Two sealed 6005 ball bearings carry a wheel axle of ground steel, 25 mm in diameter. This part keeps their inner rings apart: the rings' facing sides must stand 38 mm from each other. The inner rings are 32 mm across at their faces. A stationary sleeve with a 41 mm bore holds the outer rings at the same distance, so the two lengths have to agree. The part turns with the axle at up to 78 rpm and passes on a side force of 410 N from the wheel. It sits in a closed, dry housing. Eighty are used each year.

Length is what counts here, and square ends; strength is not in question. I turn a plain sleeve from free-cutting steel 11SMnPb30, part it off and face it to 38 mm. Steel expands like the axle it sits on, so it keeps its fit along the axle at any temperature. An oil film is protection enough in a dry housing.

The bore is 25.2 mm. It slides freely over the ground 25 mm axle, and at this speed it needs no closer centring. The outside is 30 mm, inside the 32 mm face of the inner rings, so the sleeve can't rub on the bearing seals. It also leaves 5.5 mm to the stationary sleeve all round.

That gives a wall of 2.4 mm and a section of 208 mm². The side force of 410 N makes 2 MPa. All four edges are broken by 0.5 mm, so that no burr gets between sleeve and ring.

CAD program (build123d, mm):

```python
"""Inner spacer."""

from build123d import *

AXLE_D = 25
BEARING_W = 12
BEARING_SPAN = 50
SPACER_L = BEARING_SPAN - BEARING_W
INNER_SPACER = (30, AXLE_D + 0.2)


def sleeve(diameter, bore, length):
    """Outside and bore of a plain sleeve with broken edges."""
    return ([(diameter / 2 - 0.5, 0), (diameter / 2, 0.5), (diameter / 2, length - 0.5), (diameter / 2 - 0.5, length)],
            [(bore / 2 + 0.5, 0), (bore / 2, 0.5), (bore / 2, length - 0.5), (bore / 2 + 0.5, length)])


diameters = INNER_SPACER

outside, bore = sleeve(*diameters, SPACER_L)
with BuildPart() as spacer:
    with BuildSketch(Plane.XZ):
        Polygon(*outside, *bore[::-1], align=None)
    revolve(axis=Axis.Z)

result = spacer.part
```
